This is the bottom of a round instrument basket used in a steam autoclave at up to 134 °C, where it carries 15 kg of glassware, instruments or cloths and has to let air and condensate fall through. It closes a sheet wall of 318 mm inside diameter, flush with the wall's lower edge. Two baskets are stacked: the upper floor rests only at its rim, on a 6 mm wire hoop of 318 mm outside diameter, while the lower one lies on four radial ribs, 8 mm wide, between 105 and 155 mm from the centre, and also passes on 171 N from the upper basket through its wall; at two a machine we need 3,000 a year.

I size the sheet for the upper basket, where nothing holds the floor up inside its rim. Spread evenly, 15 kg is 147 N / 79,400 mm² = 0.00185 MPa. For a 1 mm disc held at its rim that gives 1.24 × 0.00185 × 159² / 1² = 58 MPa. The holes leave 18 mm of every 28, which raises it to about 90 MPa, against some 150 at yield for 304 at 134 °C. So 1 mm is enough on paper for a spread load; a load heaped in the middle is to be tested.

With the lower basket centred, its wall stands only 4 mm outside the ends of the ribs, so the upper basket's weight has a short way to go through the sheet.

The disc is turret punched from 304 sheet with 69 holes of 10 mm on a 28 mm grid. The holes stop about 29 mm from the edge, which leaves a plain rim to weld to the wall and to rest on the hoop.

The model, in CadQuery:

```python
"""Basket floor."""

from math import sqrt
import cadquery as cq

SHEET = 1
BASKET_D = 320
HOLE_D = 10
HOLE_PITCH = 28


def perforations(d):
    grid = [(i * HOLE_PITCH, j * HOLE_PITCH) for j in range(-6, 7) for i in range(-6, 7)]
    return [(x, y) for x, y in grid if sqrt(x * x + y * y) < d / 2 - 2 * HOLE_D]


BASKET_IN = BASKET_D - 2 * SHEET
holes = perforations(BASKET_IN)

result = (
    cq.Workplane("XY")
    .circle(BASKET_IN / 2)
    .pushPoints(holes)
    .circle(HOLE_D / 2)
    .extrude(SHEET)
)
```
